- Closes the back and top of the electronics tower on a lab robot.
- Datum: middle of the tower, at the rear faces of its two posts and the top of the base plate; x right as seen from the front, y forward, z up, in mm.
- Posts: x ±225 to ±235, with M4 threads in their rear faces at x ±229, z 36 and 316. Their tops are at z 356, and the top rear edge has a 2 mm chamfer.
- In front of the tower a box, its top also at z 356, runs from x -180 to 235 and forward to y 133. It is open on top. Left of it there is nothing to cover beyond y 90.
- A USB type B socket, 12 x 11, faces backward at x 32, z 17.
- A fan blows up to 38 m³/h into the tower; the air must leave at the back. No finger may get in.
- Up to 5 mm may stand out behind the posts. Yearly need: 100.

The cover carries no load, so 1.5 mm DC01 steel is enough, laser cut, folded once and powder coated.

The back sheet lies on the posts and the top flange runs forward to y 133, flush with the box. Its left front corner is cut away where the box ends. The inner bend radius of 1.5 mm clears the posts' chamfer. The lower edge stops 0.5 mm above the base plate, so the cover seats on the posts and not on its edge.

Fifteen slots of 80 x 4 mm let the air out. Together they open about 4,750 mm², so even the fan's full 38 m³/h leaves at only 2.2 m/s, and 4 mm keeps fingers out.

The USB opening is 18 x 17 mm, 3 mm larger than the socket on each side. Four 4.5 mm holes take the M4 screws.

The model, in FreeCAD:

```python
"""Back cover.

Here y runs backward, not forward; the brief's datum lies at x 0, y 386.5, z 114.
"""

import FreeCAD as App
import Part
from FreeCAD import Vector
import math

CLEAR = {2.5: 2.9, 3: 3.4, 4: 4.5, 5: 5.5, 6: 6.6}  # ISO 273 clearance holes


def grid(firsts, seconds):
    return [(a, b) for a in firsts for b in seconds]


def row(middle, pitch, count):
    return [middle + pitch * (k - (count - 1) / 2) for k in range(count)]


HALF, DEPTH = 235, 388
THIN = 1.5
PLATE_Z = 114
POST_Y = (296, DEPTH - THIN)
TOWER_Z = 470
POST_FOOT_X = 229
COVER_SCREWS = (150, 430)
BOX_X = -180
BOX_Y = 255
BOARD_AT = (-30, 352, PLATE_Z + 10)
USB_X = 62


def block(x, y, z):
    return Part.makeBox(x[1] - x[0], y[1] - y[0], z[1] - z[0], Vector(x[0], y[0], z[0]))


def folded(foot, back, top, front, t, width):
    """Sheet folded along its upper back edge, with an inner radius of one thickness."""
    def at(y, z):
        return Vector(-width / 2, y, z)

    def bend(r):
        y, z = back - 2 * t, top - 2 * t
        d = r * math.sqrt(0.5)
        return Part.Arc(at(y + r, z), at(y + d, z + d), at(y, z + r)).toShape()

    outside, inside = bend(2 * t), bend(t)
    outer = [at(back, foot), at(back, top - 2 * t), at(back - 2 * t, top), at(front, top)]
    inner = [at(back - t, foot), at(back - t, top - 2 * t), at(back - 2 * t, top - t), at(front, top - t)]
    profile = Part.Wire([
        Part.makeLine(outer[0], outer[1]),
        outside,
        Part.makeLine(outer[2], outer[3]),
        Part.makeLine(outer[3], inner[3]),
        Part.makeLine(inner[3], inner[2]),
        inside,
        Part.makeLine(inner[1], inner[0]),
        Part.makeLine(inner[0], outer[0]),
    ])
    return Part.Face(profile).extrude(Vector(width, 0, 0))


def slot(x, z, length, height):
    """Slot through the back sheet, centred on x and z."""
    y, r = DEPTH - THIN, height / 2
    a, b = x - length / 2 + r, x + length / 2 - r
    profile = Part.Wire([
        Part.makeLine(Vector(a, y, z - r), Vector(b, y, z - r)),
        Part.Arc(Vector(b, y, z - r), Vector(b + r, y, z), Vector(b, y, z + r)).toShape(),
        Part.makeLine(Vector(b, y, z + r), Vector(a, y, z + r)),
        Part.Arc(Vector(a, y, z + r), Vector(a - r, y, z), Vector(a, y, z - r)).toShape(),
    ])
    return Part.Face(profile).extrude(Vector(0, THIN, 0))


cover = folded(PLATE_Z + 0.5, DEPTH, TOWER_Z + THIN, BOX_Y - THIN, THIN, 2 * HALF)
cover = cover.cut(block((-HALF, BOX_X), (0, POST_Y[0]), (TOWER_Z, TOWER_Z + THIN)))

# air outlet and USB type B port
cuts = [slot(x, z, 80, 4) for x, z in grid((-110, 0, 110), row(270, 14, 5))]
usb_x, usb_z = BOARD_AT[0] + USB_X, BOARD_AT[2] + 7
port = block((usb_x - 9, usb_x + 9), (DEPTH - THIN, DEPTH), (usb_z - 8.5, usb_z + 8.5))
cuts.append(port.makeFillet(2, [e for e in port.Edges if abs(e.Length - THIN) < 1e-6]))

for x, z in grid((-POST_FOOT_X, POST_FOOT_X), COVER_SCREWS):
    cuts.append(Part.makeCylinder(CLEAR[4] / 2, THIN, Vector(x, DEPTH, z), Vector(0, -1, 0)))

result = cover.cut(cuts)
Part.show(result)
```
